This is the fixed core of a flooded outrunner motor: it carries the stator and both bearings and holds the resin round the cable's end. Datum: its front seat, positive aft.

- Mount: 26.1 mm recess, 15.2 mm deep. Its 3 mm floor has 3.4 mm holes on a 19 mm circle at 45°, and 2.9 mm holes at ±10.5 mm on y for screws that also pass 3 mm of nose cone.
- Stator core: 9.1 mm bore with a flat 4.15 mm from the axis, from 17 to 37 mm; coil ends reach 15.2 mm.
- Two bushes, 6.04 mm across and 7 mm long under their flanges, with flange seats at 0 and 39.7 mm. They must line up.
- Cable: 5.5 mm, along +x at y = -8.5 mm, at 11.5 mm, through the mount's 14.3 mm window at -43°. Three 2.6 × 7 mm splices lie beside it in liquid resin until it cures. A split PTFE sleeve, which stands on this part's rim and closes on the cable, shapes the resin outside it.
- Load: 40 N both ways, 0.64 N m, about 41 W of heat.
- Sea water; 5,000 a year.

Aligned bearings and 41 W of heat point to one metal piece. Aluminium 6061-T6 conducts well, turns fast and can be anodised against sea water.

A 6 mm bore runs right through, cut in one chucking with the 9 mm tube outside it, so bushes and stator share an axis. At 0.64 N m the tube's wall, 1.1 mm at its thinnest, sees about 7 MPa. A milled flat, 4.1 mm from the axis, keys the core, which stops on a 10.4 mm shoulder at 17 mm.

The front is a 26 mm cup. Its ring-shaped well, from 10.4 to 23.6 mm across and 7.2 mm deep, holds cable, splices and resin. A 14 mm gap in the wall, as deep as the well, lets the cable in along the tangent; the PTFE sleeve dams it until the resin has cured.

All six threads are blind. The M3 holes are 6.6 mm deep and the well's floor lies at 8 mm, so 1.4 mm of metal keeps the resin in and the water out. M3 × 8 mm screws get 5 mm of thread, M2.5 × 10 mm ones 4 mm.

The part in FreeCAD (millimetres):

```python
"""Motor base. z points aft; the front seat, the brief's datum, lies at z = -17.5."""

import math
import FreeCAD as App
import Part
from FreeCAD import Vector

LEAD_IN, EDGE = 0.4, 0.3
MOUNT_TOP = -2.3
WEB_TOP = -17.5
NOSE_SCREW_Y = 10.5
NOSE_SCREW_D = 2.5
STACK_LONG = 20
STACK_TOP = 19.5
STACK_LOW = STACK_TOP - STACK_LONG
COIL_END = 1.8
RESIN_COVER = 0.7
RESIN_TOP = STACK_TOP + COIL_END + RESIN_COVER
FLANGE_R, FLANGE_TOP = 13, MOUNT_TOP
TUBE_R, TUBE_FLAT, TUBE_TOP = 4.5, 4.1, RESIN_TOP + 0.2
SHOULDER_R, WELL_R, WELL_LOW = 5.2, 11.8, -9.5
MOTOR_CIRCLE, MOTOR_HOLE_ANGLE = 19, 45
MOTOR_SCREW_D = 3
MOTOR_THREAD, NOSE_THREAD, TAP_RUN_OUT = 5.8, 4.8, 0.8  # blind, so that the well stays shut below
CABLE_Y = -(SHOULDER_R + WELL_R) / 2
WINDOW_ANGLE = -43
WINDOW_WIDE = 14
BUSH_D = 6


def polar(radius, angle):
    return radius * math.cos(math.radians(angle)), radius * math.sin(math.radians(angle))


MOTOR_HOLES = [polar(MOTOR_CIRCLE / 2, MOTOR_HOLE_ANGLE + 90 * k) for k in range(4)]
NOSE_HOLES = [(0, NOSE_SCREW_Y), (0, -NOSE_SCREW_Y)]


def half_section(*points):
    """A section of (radius, z) corners, to be revolved about z."""
    corners = [Vector(r, 0, z) for r, z in points]
    return Part.Face(Part.makePolygon(corners + corners[:1]))


def base_outline():
    """The motor base from the tube's end down to the flange's underside."""
    return [(TUBE_R - EDGE, TUBE_TOP), (TUBE_R, TUBE_TOP - EDGE), (TUBE_R, STACK_LOW), (SHOULDER_R, STACK_LOW), (SHOULDER_R, FLANGE_TOP),
            (FLANGE_R - EDGE, FLANGE_TOP), (FLANGE_R, FLANGE_TOP - EDGE), (FLANGE_R, WEB_TOP + LEAD_IN), (FLANGE_R - LEAD_IN, WEB_TOP)]


seat_r = BUSH_D / 2
base = half_section(
    *base_outline(), (seat_r + EDGE, WEB_TOP), (seat_r, WEB_TOP + EDGE), (seat_r, TUBE_TOP - EDGE), (seat_r + EDGE, TUBE_TOP)
).revolve(Vector(0, 0, 0), Vector(0, 0, 1), 360)

# Flat that keys the stator
base = base.cut(Part.makeBox(TUBE_R, 2 * TUBE_R, TUBE_TOP - STACK_LOW, Vector(TUBE_FLAT, -TUBE_R, STACK_LOW)))

# Potting well, and the gap in its wall for the cable
well_deep = FLANGE_TOP - WELL_LOW
well = Part.makeCylinder(WELL_R, well_deep, Vector(0, 0, WELL_LOW)).cut(
    Part.makeCylinder(SHOULDER_R, well_deep, Vector(0, 0, WELL_LOW)))
window = Part.makeBox(FLANGE_R, WINDOW_WIDE, well_deep, Vector(-CABLE_Y, -WINDOW_WIDE / 2, WELL_LOW))
window.rotate(Vector(0, 0, 0), Vector(0, 0, 1), WINDOW_ANGLE)
base = base.cut(well).cut(window)

# Blind threads for the motor screws and the nose screws
for places, d, thread in ((MOTOR_HOLES, MOTOR_SCREW_D, MOTOR_THREAD), (NOSE_HOLES, NOSE_SCREW_D, NOSE_THREAD)):
    for x, y in places:
        base = base.cut(Part.makeCylinder(d / 2, thread + TAP_RUN_OUT, Vector(x, y, WEB_TOP)))

result = base.removeSplitter()
Part.show(result)
```
